One fitting has to end a hose, close the bottom of a drop rod and carry a spray nozzle on our agricultural drone.

Datum: the lower end of the rod, z up.

- The rod is nylon tube, 15 mm outside and 12 mm inside. A crimped clip squeezes it from z 2 to z 9.
- Inside the rod comes a hose, 6 mm outside and 4 mm bore. It is pushed on from above and has no clip.
- Below, the nozzle body has an M10 x 1 female thread, 8.5 mm deep, in a stem 15 mm across. Its top face sits at z −11.5. A rubber ring, 14 x 8.6 x 3 mm, seals on that face.

Pressure reaches 4 bar, and the flow is about 0.4 L/min of farm chemicals. The fitter needs to hold the piece with a spanner while the nozzle is screwed on. Make it for 12,000 a year.

Every feature lies on one axis, and a spanner needs flats, so I turn the piece from 15 mm hexagon bar. C360 brass cuts fast and makes a clean thread.

The hexagon stays 9 mm high, with its upper face against the rod. Above it a 12 mm long spigot, 12.08 mm across, presses into the tube. A groove 11 mm across lies under the clip, so the squeezed nylon sinks in and can't slide off.

The hose tail is 5 mm across for a 4 mm hose, tapered at the tip, with a 4.2 mm groove behind the barb for the hose to grip.

Below, an 8.6 mm neck leaves 2.5 mm for the 3 mm rubber ring, so it is squeezed by 0.5 mm. Then come 7.5 mm of M10 x 1. The through bore is 2.5 mm: 0.4 L/min runs at about 1.4 m/s, which costs little pressure and leaves metal at the barb.

CAD program (build123d, mm):

```python
"""Nozzle adapter. A tail for 6 x 4 hose above, M10 x 1 below."""

from build123d import *

ROD_D = 15
ROD_WALL = 1.5
ADAPTER_AF, ADAPTER_HEX, ADAPTER_NECK, ADAPTER_THREAD, ADAPTER_SPIGOT, ADAPTER_BARB, ADAPTER_BORE = 15, 9, 2.5, 7.5, 12, 20, 2.5


def outline(points, plane=Plane.XY, radius=0, inset=0):
    """A polygon on a plane, drawn in by inset, with rounded corners."""
    with BuildSketch(plane) as sketch:
        Polygon(*points, align=None)
        if inset:
            offset(amount=-inset, kind=Kind.INTERSECTION)
        if radius:
            fillet(sketch.vertices(), radius)
    return sketch.sketch


def ring(outside, bore, height):
    with BuildPart() as piece:
        with BuildSketch():
            Circle(outside / 2)
            Circle(bore / 2, mode=Mode.SUBTRACT)
        extrude(amount=height)
    return piece.part


ADAPTER_END = -(ADAPTER_HEX + ADAPTER_NECK + ADAPTER_THREAD)
ADAPTER_UPPER = [(1.9, ADAPTER_BARB), (2.5, ADAPTER_BARB - 3), (2.5, ADAPTER_SPIGOT), (5.4, ADAPTER_SPIGOT), (ROD_D / 2 - ROD_WALL + 0.04, ADAPTER_SPIGOT - 1),
                 (ROD_D / 2 - ROD_WALL + 0.04, 0), (ADAPTER_AF / 2, 0), (9, -0.9)]
ADAPTER_LOWER = [(4.3, ADAPTER_END), (5, ADAPTER_END + 0.7), (5, ADAPTER_END + ADAPTER_THREAD), (4.3, ADAPTER_END + ADAPTER_THREAD), (4.3, -ADAPTER_HEX),
                 (ADAPTER_AF / 2, -ADAPTER_HEX), (9, 0.9 - ADAPTER_HEX)]
ADAPTER_GROOVES = ((4.2, 14), (11, 4))  # diameter and lower edge: behind the hose's barb, and under the ear clip

with BuildPart() as adapter:
    revolve(outline([(ADAPTER_BORE / 2, ADAPTER_BARB)] + ADAPTER_UPPER + ADAPTER_LOWER[::-1] + [(ADAPTER_BORE / 2, ADAPTER_END)], Plane.XZ))
    with BuildSketch():
        RegularPolygon(ADAPTER_AF / 2, 6, major_radius=False)
    extrude(amount=30, both=True, mode=Mode.INTERSECT)
    for d, z in ADAPTER_GROOVES:
        add(Pos(0, 0, z) * ring(ROD_D, d, ADAPTER_NECK), mode=Mode.SUBTRACT)

result = adapter.part
```
